Please draw the finger knob for the lock of a folding camera accessory. It goes on the knurled end of a 3 mm rod that comes through a steel plate and ends 4.2 mm beyond it. When locked, the knob may not touch the plate, or the rod could not pull tight; keep 0.4 mm.

The plate is 9.6 mm high, centred on the rod. Its long edge is the outermost point of the packed product, so the knob must not stand out past it. Two screw heads, 5.6 mm across, sit on the plate 15 mm either side of the rod.

Users turn it with two fingers, up to 0.12 N·m, for about ten turns each time they pack, sometimes with cold or damp hands. It must never come off the rod. We make 3,000 a year.

The plate's 9.6 mm height caps the diameter, so the knob is 9.2 mm. Two fingers then need 0.12/0.0092 = 13 N each, which calls for a real grip: 34 straight teeth, 0.35 mm deep. The knob is turned from brass C360 rod that is already knurled, then nickel plated against damp hands.

The toothed part is 4.2 mm long. A 5 mm collar, 0.9 mm high, faces the plate. With the 0.4 mm gap it keeps the teeth 1.3 mm off the plate, so fingertips do not rub. The screw heads stay 7.6 mm away from the teeth.

The hole is 2.95 mm for a press fit on the rod's knurl, which is 3 mm across. It is 3.8 mm deep with a flat floor, so pressing to the floor sets the gap without a gauge. A 1.3 mm end wall hides the rod.

The part in FreeCAD (millimetres):

```python
"""Lock knob. Z = 0 is the collar's face, 0.4 mm off the plate when locked; Z points away from the plate."""

import FreeCAD as App
import Part
from FreeCAD import Vector
from math import cos, radians, sin

KNURL, KNOB_EDGE = 0.35, 0.25
KNOB_D, KNOB_L, KNOB_TEETH = 9.2, 4.2, 34
COLLAR = (5, 0.9)
KNOB_HOLE = (2.95, 3.8)


def knurl_outline(diameter, teeth):
    """The section of straight-knurled rod."""
    tooth = (diameter / 2 - KNURL, 0), (diameter / 2, 0.4), (diameter / 2, 0.6)
    polar = [(radius, radians(360 * (k + part) / teeth)) for k in range(teeth) for radius, part in tooth]
    return [Vector(radius * cos(angle), radius * sin(angle), 0) for radius, angle in polar]


diameter = KNOB_D
length = KNOB_L
teeth = KNOB_TEETH
hole = KNOB_HOLE
collar = COLLAR

low = collar[1]
outline = knurl_outline(diameter, teeth)
rod = Part.Face(Part.makePolygon(outline + outline[:1])).extrude(Vector(0, 0, low + length))

# The 45 degree chamfers run on outwards and meet outside the rod, halfway up the knob
end_radius = diameter / 2 - KNOB_EDGE
profile = Part.makePolygon([
    Vector(0, 0, low),
    Vector(end_radius, 0, low),
    Vector(end_radius + length / 2, 0, low + length / 2),
    Vector(end_radius, 0, low + length),
    Vector(0, 0, low + length),
    Vector(0, 0, low),
])
blank = Part.Face(profile).revolve(Vector(0, 0, 0), Vector(0, 0, 1), 360)

knob = rod.common(blank)
knob = knob.fuse(Part.makeCylinder(collar[0] / 2, low))
knob = knob.cut(Part.makeCylinder(hole[0] / 2, hole[1]))

result = knob.removeSplitter()
Part.show(result)
```
